Two cable connectors inside a clinostat's drive housing need a fixed mount, so that a technician can plug in the motor leads with one hand. The mount stands on a motor plate, whose face is z = 0, with M3 threads at x = -9 and -18 on the line y = 0; the motor's underside is at y = +11.8, and the housing's wall at z = 66.5.

The sockets go in from +x and snap into a 1.5 mm panel at x = 0 to 1.5; plugs arrive from -x with up to 20 N of push. Their bodies are 6.9 × 6.9 and 6.9 × 9.9 mm, the second size along z. Ears add 1.8 mm at each z end, and a catch 2.4 mm wide stands 0.6 mm out at -y. The air is warm and damp. Yearly need: 60.

Snap-in sockets ask for a 1.5 mm panel, so the whole bracket is an angle of 1.5 mm stainless 304, laser cut and bent once. It is 16 mm wide, which keeps it 3.8 mm below the motor. The foot has two 3.4 mm holes, and the leg is 40 mm high.

The windows are 7.1 × 10.7 and 7.1 × 13.7 mm: body and ears plus 0.2 mm. A small notch at the side of each lets the catch through. Since the windows differ in length, the larger socket can't go into the smaller place. Their centres at z = 15 and 31 leave a 3.8 mm web between them.

A push of 20 N at the upper plug bends the leg most at the lower edge of the larger window, where 8.9 mm of width is left: 20 × 22.9 / (8.9 × 1.5² / 6) = 137 MPa, below the 205 MPa or so at which 304 yields.

The part in CadQuery (millimetres):

```python
"""Plug bracket."""

import cadquery as cq

PHASE_PLUGS = {"Outer": (2, 31), "Inner": (3, 15)}
PHASE_PITCH = 3
PHASE_H = 6.9
PHASE_EAR = 1.8
PHASE_BARB = 0.5
PHASE_LATCH_W = 2.4
BRACKET_T = 1.5
BRACKET_W = 16
BRACKET_FOOT = 23
BRACKET_LEG = 40
BRACKET_SCREWS = ((-9, 0), (-18, 0))
CLEAR = {2.5: 2.9, 3: 3.4, 4: 4.5, 5: 5.5}


def phase_width(columns):
    return PHASE_H + (columns - 2) * PHASE_PITCH


bracket = (
    cq.Workplane("XZ")
    .moveTo(-BRACKET_FOOT, BRACKET_T)
    .lineTo(-BRACKET_T, BRACKET_T)
    .tangentArcPoint((BRACKET_T, BRACKET_T))
    .lineTo(0, BRACKET_LEG)
    .lineTo(BRACKET_T, BRACKET_LEG)
    .lineTo(BRACKET_T, 2 * BRACKET_T)
    .tangentArcPoint((-2 * BRACKET_T, -2 * BRACKET_T))
    .lineTo(-BRACKET_FOOT, 0)
    .close()
    .extrude(BRACKET_W / 2, both=True)
)

for columns, z in PHASE_PLUGS.values():
    socket = (
        cq.Workplane("YZ")
        .center(0, z)
        .rect(PHASE_H + 0.2, phase_width(columns) + 2 * PHASE_EAR + 0.2)
        .extrude(BRACKET_T)
    )
    catch = (  # the socket's catch passes through this
        cq.Workplane("YZ")
        .center(-PHASE_H / 2, z)
        .rect(4 * PHASE_BARB, PHASE_LATCH_W + 0.6)
        .extrude(BRACKET_T)
    )
    bracket = bracket.cut(socket.union(catch))

bracket = (
    bracket.copyWorkplane(cq.Workplane("XY", origin=(0, 0, BRACKET_T)))
    .pushPoints(BRACKET_SCREWS)
    .hole(CLEAR[3], BRACKET_T)
)

result = bracket
```
